- Caps a washing-up liquid bottle in the cupboard while a hose draws from it.
- Must fit both common necks, 24-410 and 28-410, about 24 and 28 mm over the threads, and be swapped to a new bottle by hand in seconds.
- The hose is soft silicone, 8 mm outside, and goes through the middle. The stopper should stay where it is put on it, yet slide when the user adjusts it to the bottle's depth.
- Air has to replace the soap drawn off, about 2 mL a press.
- No load but its own grip and the hose's pull. Spilt detergent.
- 200,000 a year.

One size has to fit two necks, so it stretches. I make it of silicone, compression moulded, with a skirt of 1.3 to 1.5 mm above its flared mouth. Inside it is about 24 mm near the mouth and 22.5 mm under the roof. A 24 mm neck is held lightly, and a 28 mm one stretches it by up to a quarter. The mouth flares to 25.5 mm over the first 3 mm, which starts it on the neck.

The hose runs through a 6 mm long gland with a 7.6 mm bore, 0.4 mm under the hose. That grips by friction and still slides when pushed. The bare roof would give only 1.5 mm of grip. A 1.5 mm vent sits 8 mm from the centre, clear of the gland. Under a bare roof, a neck with a mouth under 14.5 mm would cover it wholly if the stopper is pushed right home, and the bottle would then get no air. The stopper would have to stay a little short there, which nobody who swaps a bottle in seconds will heed. So the roof has six evenly spaced ribs underneath, 1 mm high and 1 mm wide, from the gland to the skirt, with the vent midway between two of them. They hold the roof off the neck's rim and let the air through. Three ribs would leave about 13 mm of soft roof free to sag onto the rim beside the vent; six leave about 7 mm. The outside is 27 mm across and 16 mm high, with a rounded top.

The model, in FreeCAD:

```python
"""Stopper. A soft cap for the bottle, with a flared mouth; its gland grips the tube, and a hole lets air in."""

from math import radians, tan
import FreeCAD as App
import Part
from FreeCAD import Vector

EDGE = 0.4  # radius on the mouth's outer edge
STOPPER_D, STOPPER_H, STOPPER_TAPER, STOPPER_R = 27, 16, 3, 2.5
STOPPER_WALL, STOPPER_LEAD = 1.5, 3  # it stretches over 24-410 and 28-410 bottle necks
GLAND_D, GLAND_H, GLAND_BORE, VENT_D, VENT_AT = 11.5, 6, 7.6, 1.5, 8
RIBS, RIB_W, RIB_H = 6, 1, 1  # they hold the roof off the neck's rim, so that the vent stays open


def lean(length, angle):
    """How far a drafted wall moves over this length."""
    return length * tan(radians(angle))


def outer_edge(shape, z):
    """The largest circular edge at this height."""
    circles = [
        e for e in shape.Edges
        if isinstance(e.Curve, Part.Circle) and abs(e.Curve.Center.z - z) < 1e-6
    ]
    return max(circles, key=lambda e: e.Curve.Radius)


rim, roof, gland = STOPPER_D / 2, STOPPER_H - STOPPER_WALL, STOPPER_H - GLAND_H
profile = [
    (rim, 0),
    (rim - lean(STOPPER_H, STOPPER_TAPER), STOPPER_H),
    (GLAND_BORE / 2, STOPPER_H),
    (GLAND_BORE / 2, gland),
    (GLAND_D / 2 - lean(GLAND_H, STOPPER_TAPER), gland),
    (GLAND_D / 2, roof),
    (rim - STOPPER_WALL - lean(roof, STOPPER_TAPER), roof),
    (rim - STOPPER_WALL, STOPPER_LEAD),
    (rim - STOPPER_WALL / 2, 0),
]
wire = Part.makePolygon([Vector(x, 0, z) for x, z in profile + profile[:1]])
stopper = Part.Face(wire).revolve(Vector(0, 0, 0), Vector(0, 0, 1), 360)
stopper = stopper.makeFillet(STOPPER_R, [outer_edge(stopper, STOPPER_H)])
stopper = stopper.makeFillet(EDGE, [outer_edge(stopper, 0)])

# Ribs under the roof, rooted in the gland, the skirt and the roof; the vent lies midway between two
start, end = (GLAND_BORE + GLAND_D) / 4, rim - STOPPER_WALL
rib = Part.makeBox(
    end - start, RIB_W, RIB_H + STOPPER_WALL / 3, Vector(start, -RIB_W / 2, roof - RIB_H)
)
ribs = [
    rib.rotated(Vector(0, 0, 0), Vector(0, 0, 1), (i + 0.5) * 360 / RIBS)
    for i in range(RIBS)
]

vent = Part.makeCylinder(VENT_D / 2, STOPPER_H + 1, Vector(VENT_AT, 0, 0))

result = stopper.fuse(ribs).cut(vent).removeSplitter()
Part.show(result)
```
